The rear case of a 1U console holds a switch board and must be closed from above, electrically as well. Positions are from the rack face (y), the centre (x) and the underside (z).

- It rests on two side rails at z 42.4, outer faces x ±222.5, with M3 threads at x ±216.5, y 381 and 488.
- Two more M3 threads at the same height, x ±70, y 394.2, belong to an inner wall.
- A conductive gasket on top of that wall, 3 mm wide, centred at y 399.5 and reaching to x ±206.3, must be pressed from 2.5 mm to about 1.8 mm.
- A cross bar of equal height lies in front. It covers the full width up to y 334, and x ±211.5 up to y 357.
- The case's rear wall has its outer face at y 505. A conductive gasket on it, 3 mm wide and centred at z 38, must be pressed from 1 mm to about 0.7 mm.
- Sockets and an earth stud on that wall stay free below z 34.
- The next unit begins at z 44.
- Load: the gaskets' push only.
- Annual need: 2,000.

With only gaskets pushing on it, the cover can be a plain sheet. It is 1.2 mm electro-galvanised steel (DC01+ZE), cut by laser, bent once and powder-coated, with the gasket lands masked; the zinc keeps these from rusting. Its top lies at z 43.6, and all six M3 screws are countersunk so that nothing stands proud. The two in the middle stop it bowing over a 433 mm span and keep the inner wall's seam shut.

The front edge is notched round the cross bar, with 0.2 mm at the sides and 0.3 mm behind. Both pieces therefore lie in one plane.

At the back an 8 mm flange hangs over the rear wall, 0.7 mm clear of it, which sets the gasket's squeeze. It reaches down to z 35.6, so it covers the gasket's whole width and still leaves the sockets free.

The model, in FreeCAD:

```python
"""Top cover."""

import FreeCAD as App
import Part
from FreeCAD import Vector

SIDES = (-1, 1)
T = 1.2
BEND_R = 1
SET = T + BEND_R
SLIP = 0.3
SUNK_HEAD = 2
SUNK_PLAY = 0.2
U_H = 43.6
RAIL_X = 222.5
RAIL_FLANGE = 10.5
RAIL_BACK = 505
RAIL_TOP = U_H - T
BAR_END = 334
BAR_BACK = 357
LIP = 8
CASE_SCREW_X = 216.5
COVER_SCREW_Y = (381, 488)
PARTITION_Y = 402
PARTITION_SCREW_X = 70
REAR_GASKET_GAP = 0.7
COVER_SEATS = [(s * CASE_SCREW_X, y) for s in SIDES for y in COVER_SCREW_Y]
PARTITION_SEATS = [(s * PARTITION_SCREW_X, PARTITION_Y + T - 9) for s in SIDES]

half, front, rear = RAIL_X - RAIL_FLANGE - SLIP, BAR_END + SLIP, RAIL_BACK + REAR_GASKET_GAP + T
thread = 3


def point(y, z):
    return Vector(-RAIL_X, y, z)


# The sheet and its rear lip, bent down
top_front = point(front, U_H)
top_bend = point(rear - SET, U_H)
outer_mid = point(rear - SET + SET * 0.5**0.5, U_H - SET + SET * 0.5**0.5)
outer_bend = point(rear, U_H - SET)
outer_lip = point(rear, U_H - LIP)
inner_lip = point(rear - T, U_H - LIP)
inner_bend = point(rear - T, U_H - SET)
inner_mid = point(rear - SET + BEND_R * 0.5**0.5, U_H - SET + BEND_R * 0.5**0.5)
under_bend = point(rear - SET, RAIL_TOP)
under_front = point(front, RAIL_TOP)
profile = [
    Part.LineSegment(top_front, top_bend),
    Part.Arc(top_bend, outer_mid, outer_bend),
    Part.LineSegment(outer_bend, outer_lip),
    Part.LineSegment(outer_lip, inner_lip),
    Part.LineSegment(inner_lip, inner_bend),
    Part.Arc(inner_bend, inner_mid, under_bend),
    Part.LineSegment(under_bend, under_front),
    Part.LineSegment(under_front, top_front),
]
wire = Part.Wire([curve.toShape() for curve in profile])
cover = Part.Face(wire).extrude(Vector(2 * RAIL_X, 0, 0))

# Front notch between the rail flanges
notch = Part.makeBox(
    2 * half, BAR_BACK + SLIP - front + 1, T + 2, Vector(-half, front - 1, RAIL_TOP - 1)
)
cover = cover.cut(notch)

# Sunk screw holes
hole_r = (thread + SUNK_PLAY) / 2
head_r = (thread + SUNK_HEAD) / 2
down = Vector(0, 0, -1)
for x, y in COVER_SEATS + PARTITION_SEATS:
    seat = Vector(x, y, U_H)
    hole = Part.makeCylinder(hole_r, 3, seat, down)
    sink = Part.makeCone(head_r, hole_r, head_r - hole_r, seat, down)
    cover = cover.cut(hole.fuse(sink))

result = cover
Part.show(result)
```
